The nose of a toy airliner tips forward to become a robot's chest. Datum: x forward, y from the centre plane, z up from the floor.

- Outer form: half width 31.7 mm at x 72, 28 at x 90, 19.2 at x 110; top at z 80.7, 74.6 and 61.5; tip at x 121.
- Roof: edge at z 68.6, front at x 73, with a tongue 13 mm either side of centre to x 90.7.
- Side panels: front edges at y 29 run from x 79 (z 33) by x 78 (z 62) to x 75 (z 69) and slope forward 0.9 mm per mm outward. They swing out as the nose tips.
- Carrier arms: flanges at x 101, 2 mm thick, with 2.2 mm tapping screws, 6.5 mm long, at y ±8.5, z 50.
- Glazing, from inside: two panes a side, y 0.8 to 19.6, z 60.8 to 66.5.
- Load: 8 N from a hand holding it; falls from a low table.
- 100,000 a year.

The nose is a thin, closed form with windows, must survive falls, and is needed in large numbers, so it is moulded in ABS with a 1.8 mm wall.

It is drawn along x. The rear is open, and the four windows are cut along the same direction, so the core forms them without side cores. They narrow towards the front by 0.6° a side, so that the core draws.

Two bosses, about 4.6 mm across at their ends, grow back from the front skin to x 101, where the carrier's flanges meet them. The 1.8 mm pilots are 10 mm deep, so the screws cut their own thread and do not bottom. The hand's 8 N may act nearly 40 mm from the screws, at the top of the rear edge, and both screws stand at one height, so only the bosses' 2.3 mm radius resists the tilt: 8 × 40 / (2 × 2.3) is about 70 N a screw. Behind its point each screw has some 2.7 mm of full thread in its boss, which at 20 MPa in shear bears about 370 N, so the hand's load is still small. A fall can strike harder than the joint alone bears at that edge, which is at most 370 × 2 × 2.3 / 40, or some 43 N, so drop tests of the whole toy must show whether it holds.

The edges stay 0.5 mm clear of the roof's outline, and of the side panels by 0.5 mm along x, or nearly 0.4 mm from face to face. The side edges copy the panels' slope, about 42°, so the nose slips inside as a panel swings out. The skirt ends near z 34, which leaves the underside open for the carrier and the robot's body.

CAD program (build123d, mm):

```python
"""Nose."""

import functools
import math
from bisect import bisect
from itertools import accumulate
from build123d import *

SKIN = 1.8
DRAFT = 0.7  # degrees
SEAM = 0.5  # between shells that move
PILOT_D = 1.8
BOSS_D = 4.8
FUSELAGE = [
    (-117, 11.5, 10, 38, 71, 3.2, 3), (-112, 18, 10, 38, 75.3, 3.1, 3), (-104, 24.5, 10, 38, 80.2, 3, 3), (-92, 29.5, 10, 38, 84, 2.8, 3),
    (-76, 32.5, 10, 38, 85.5, 2.75, 3), (-50, 34.3, 10, 38, 85.8, 2.75, 3), (-15, 35, 10, 38, 86, 2.75, 3), (20, 35, 10, 38, 86, 2.75, 3),
    (48, 34.2, 11, 40, 84.6, 2.75, 3), (72, 31.7, 14, 43, 80.7, 2.7, 3), (90, 28, 20, 45, 74.6, 2.4, 2.7), (102, 23.8, 26, 46, 68, 2.1, 2.4),
    (110, 19.2, 31, 46, 61.5, 2, 2.2), (116, 13.6, 35.5, 46, 56, 2, 2), (119.6, 7.4, 40.3, 46, 51.5, 2, 2), (121, 1, 45.2, 46, 46.8, 2, 2),
]
SKIRT_Z, SILL_Z = 34, 68.6  # lower edge of nose and side panels; lower edge of the roof
PANEL_FRONT = [(79.2, SKIRT_Z - 1), (77.9, 62), (74.6, SILL_Z + 0.2)]  # seam to the nose: x and z, at y = PANEL_SEAM_Y
PANEL_SEAM_Y, PANEL_BEVEL = 29, 0.9  # the seam is bevelled, so that the nose slips inside the opening panel
ROOF_PLAN = [(-43, 14.7, 1), (-31, 14.7), (-27, 37), (73, 37), (73, 13.2), (90.7, 12.6, 2)]
COCKPIT = [[(0.8, 61.3, 0.8), (11.2, 61.3, 0.8), (9.4, 66.5, 0.8), (0.8, 66.5, 0.8)], [(13, 61.2, 0.8), (19.6, 60.8, 0.8), (17.2, 66.2, 0.8), (11.2, 66.4, 0.8)]]
NOSE_SCREW = (8.5, 50)
NOSE_FLANGE_X = 101
CUT = Mode.SUBTRACT


def spot(u, v, h, along="z"):
    """The point u, v of a sketch at height h along an axis: x, y for z; x, z for y; y, z for x."""
    return Vector(*{"z": (u, v, h), "y": (u, h, v), "x": (h, u, v)}[along])


def flipped(corners):
    return [(c[0], -c[1], *c[2:]) for c in reversed(corners)]


def whole(half):
    """An outline that is symmetric about the centre line, from its left half."""
    return half + flipped(half)


def outline(corners, place, inset=0, least=0.25):
    """The closed wire through corners (u, v) or (u, v, radius), moved inward by inset."""
    points = [Vector(*c[:2]) for c in corners]
    hand = math.copysign(1, sum(a.cross(b).Z for a, b in zip(points, points[1:] + points[:1])))
    bends = []
    for k, (corner, p) in enumerate(zip(corners, points)):
        a, b = (p - points[k - 1]).normalized(), (points[(k + 1) % len(points)] - p).normalized()
        p = p + Vector(-a.Y - b.Y, a.X + b.X) * (hand * inset / (1 + a.dot(b)))
        if len(corner) > 2 and corner[2]:
            turn = math.atan2(a.cross(b).Z, a.dot(b))
            r = max(corner[2] - inset * math.copysign(1, turn * hand), least)
            run = r * math.tan(abs(turn) / 2)
            bends.append([p - a * run, p + (b - a).normalized() * (r / math.cos(turn / 2) - r), p + b * run])
        else:
            bends.append([p])
    bends = [[place(p.X, p.Y) for p in bend] for bend in bends]
    edges = []
    for bend, following in zip(bends, bends[1:] + bends[:1]):
        edges += [Edge.make_three_point_arc(*bend)] if len(bend) > 1 else []
        edges.append(Edge.make_line(bend[-1], following[0]))
    return Wire(edges)


def drawn(wire, way, draft):
    """A flat wire extruded along way; it narrows by its draft."""
    solid = Solid.extrude(Face(wire), way)
    sides = [f for f in solid.faces() if abs(f.normal_at().dot(way)) < 1e-6]
    return solid.draft(sides, Plane(wire @ 0, z_dir=way), draft) if draft else solid


def slab(corners, h0, h1, along="z", inset=0, draft=DRAFT):
    """An outline extruded from h0 to h1."""
    least = 0.25 + abs(h1 - h0) * math.tan(math.radians(draft))
    return drawn(outline(corners, lambda u, v: spot(u, v, h0, along), inset, least), spot(0, 0, h1 - h0, along), draft)


def rod(at, h0, h1, d, along="z", draft=DRAFT):
    """A round pin, d across at h0, that narrows toward h1."""
    plane = Plane(spot(*at, h0, along), z_dir=spot(0, 0, h1 - h0, along))
    tip = d / 2 - abs(h1 - h0) * math.tan(math.radians(draft))
    return Solid.make_cone(d / 2, tip, abs(h1 - h0), plane) if draft else Solid.make_cylinder(d / 2, abs(h1 - h0), plane)


def holes(places, h0, h1, d, along="z", draft=0):
    add([rod(at, h0, h1, d, along, draft) for at in places], mode=CUT)


def pilots(places, h0, h1, along="z"):
    """Holes in which tapping screws cut their own thread."""
    holes(places, h0, h1, PILOT_D, along, 0.6)


def even(rows, count, sizes):
    """Rows at even steps, on curves that pass through the given ones and never overshoot them."""
    steps = [math.hypot(b[0] - a[0], 2 * max(abs(b[k] - a[k]) for k in sizes)) for a, b in zip(rows, rows[1:])]
    rates = [[(v - u) / h for u, v in zip(a, b)] for a, b, h in zip(rows, rows[1:], steps)]
    slopes = [rates[0], *([2 * p * q / (p + q) if p * q > 0 else 0 for p, q in zip(a, b)] for a, b in zip(rates, rates[1:])), rates[-1]]
    ends, out = [0, *accumulate(steps)], []
    for i in range(count):
        s = i * ends[-1] / (count - 1)
        k = min(bisect(ends, s) - 1, len(steps) - 1)
        t, h = (s - ends[k]) / steps[k], steps[k]
        out.append([(1 + 2 * t) * (1 - t) ** 2 * a + t * (1 - t) ** 2 * h * p + t * t * (3 - 2 * t) * b + t * t * (t - 1) * h * q for a, b, p, q in zip(rows[k], rows[k + 1], slopes[k], slopes[k + 1])])
    return out


def slopes_of(rows, k):
    near = [(rows[max(i - 1, 0)], rows[min(i + 1, len(rows) - 1)]) for i in range(len(rows))]
    return [(b[k] - a[k]) / (b[0] - a[0]) for a, b in near]


def spread(points, count):
    """count + 1 points at even steps along a fine polyline."""
    run = [0, *accumulate((b - a).length for a, b in zip(points, points[1:]))]
    spots = [(bisect(run, s := run[-1] * k / count) - 1, s) for k in range(1, count)]
    return [points[0], *(points[i] + (points[i + 1] - points[i]) * ((s - run[i]) / (run[i + 1] - run[i])) for i, s in spots), points[-1]]


def power(value, n):
    return math.copysign(abs(value) ** (2 / n), value) if abs(value) > 1e-9 else 0


def fuselage_section(x, half, bottom, mid, top, above, below):
    fine = []
    for k in range(241):
        side, up = math.sin(k * math.pi / 120), -math.cos(k * math.pi / 120)
        n, high = (above, top - mid) if up > 0 else (below, mid - bottom)
        z = high * power(up, n)
        fine.append(Vector(x, (half - 0.0175 * z) * power(side, n), mid + z))  # the sides lean in by a degree
    return Wire([Edge.make_spline(spread(fine, 28)[:-1], periodic=True, parameters=list(range(29)))])


@functools.cache
def fuselage(wall=0):
    """The fuselage as one solid, or the room inside a wall."""
    rows = even(FUSELAGE, 36, (1, 4))
    inner = []
    for row, *slopes in zip(rows, *(slopes_of(rows, k) for k in (1, 2, 4))):
        dx = wall * (1 if row is rows[0] else math.sin(math.atan(slopes[0])))
        half, bottom, top = (row[k] + slope * dx + way * wall * math.hypot(1, slope) for k, slope, way in zip((1, 2, 4), slopes, (-1, 1, -1)))
        if wall < 0.5 or row is not rows[-1]:
            inner.append((row[0] + dx, half, bottom, row[3], top, *row[5:]))
    return Solid.make_loft([fuselage_section(*row) for row in inner])


def roof_plan(grow=0, low=SILL_Z):
    return slab(whole(ROOF_PLAN), low, 95, inset=-grow, draft=0)


def panel_zone(grow=0, side=1):
    """What a side panel takes of the fuselage; its front edge is bevelled."""
    corners = [(x + grow, z) for x, z in PANEL_FRONT]
    corners += [(-60, corners[-1][1]), (-60, corners[0][1])]
    start = 16 - PANEL_SEAM_Y
    face = Face(outline(corners, lambda x, z: Vector(x + start * PANEL_BEVEL, 16 * side, z)))
    return Solid.extrude(face, Vector(26 * PANEL_BEVEL, 26 * side, 0))


def under_nose():
    """All that lies below the nose's skirt, or behind it."""
    rear = ROOF_PLAN[3][0] - 4
    return slab([(-130, 0), (125, 0), (125, SKIRT_Z - 0.6), (rear, SKIRT_Z), (rear, 110), (-130, 110)], -60, 60, "y", draft=0)


with BuildPart() as nose:
    add(fuselage())
    add(under_nose(), mode=CUT)
    add(fuselage(SKIN) - [rod((side * NOSE_SCREW[0], NOSE_SCREW[1]), 120, NOSE_FLANGE_X, BOSS_D + 0.3, "x") for side in (1, -1)], mode=CUT)
    add([roof_plan(SEAM, SILL_Z - 0.3), panel_zone(SEAM), panel_zone(SEAM, -1)], mode=CUT)
    for pane in COCKPIT:
        add([slab([(side * c[0], *c[1:]) for c in pane], 92, 116, "x", -0.15, 0.6) for side in (1, -1)], mode=CUT)
    pilots([(side * NOSE_SCREW[0], NOSE_SCREW[1]) for side in (1, -1)], NOSE_FLANGE_X, NOSE_FLANGE_X + 10, "x")

result = nose.part
```
